- Clamps the flat end ring of a wire coil to a thin end plate. Two work at each end of the coil.
- The ring is 4.5 mm wire at 83 mm radius and lies on the plate's inner face.
- The plate is 1.5 mm thick, with a 4.5 mm hole for each clamp at 76.15 mm radius.
- An M4 x 8 screw comes through from outside.
- The coil passes up to 4 N m to the plate.
- Eggs roll past on the inside, so nothing sharp may stand there.
- Droppings and ammonia; four a year.

The wire must be held without welding or drilling it, so I hook a lip over it. The button is a small mushroom turned from stainless 303 and tapped M4 right through.

Its neck is 9 mm across. Its side comes 0.1 mm short of the wire, so the two necks also centre the ring along the line between them. The lip is 16 mm across and reaches 84.15 mm from the coil's axis. That is just past the wire's crest at 83 mm, so it presses the wire down onto the plate.

The neck is 4.2 mm long against 4.5 mm of wire. The 0.3 mm gap ensures that the lip meets the wire before the neck meets the plate. The wire lies on one side only, so the button then tips by about 1.5 degrees, until the neck's far edge rests on the plate. From there the wire gets about 40% of the screw's pull.

At 4 N m each of two buttons resists about 24 N, by friction alone. With a coefficient of 0.15 at both lip and plate, that takes 80 N on the wire, so 200 N in the screw. An M4 tightened to 1 N m pulls with about 1000 N. The lip is 3 mm thick and chamfered on the eggs' side, and the screw ends 1 mm inside it, so the eggs meet no thread.

The part in FreeCAD (millimetres):

```python
"""Wire button."""

import FreeCAD as App
import Part
from FreeCAD import Vector

WIRE_D = 4.5


def turned(*profile):
    """Revolves (radius, z) points about z."""
    points = [Vector(r, 0, z) for r, z in profile]
    face = Part.Face(Part.makePolygon(points + points[:1]))
    return face.revolve(Vector(0, 0, 0), Vector(0, 0, 1), 360)


def sleeve(profile, bore):
    return turned((bore / 2, profile[0][1]), *profile, (bore / 2, profile[-1][1]))


BUTTON_PROFILE = [(7.5, -WIRE_D - 3), (8, -WIRE_D - 2.5), (8, -WIRE_D), (4.5, -WIRE_D), (4.5, -0.3)]


def make_wire_button():  # its lip clamps the coil's end ring on the plate
    return sleeve(BUTTON_PROFILE, 4)


result = make_wire_button()
Part.show(result)
```
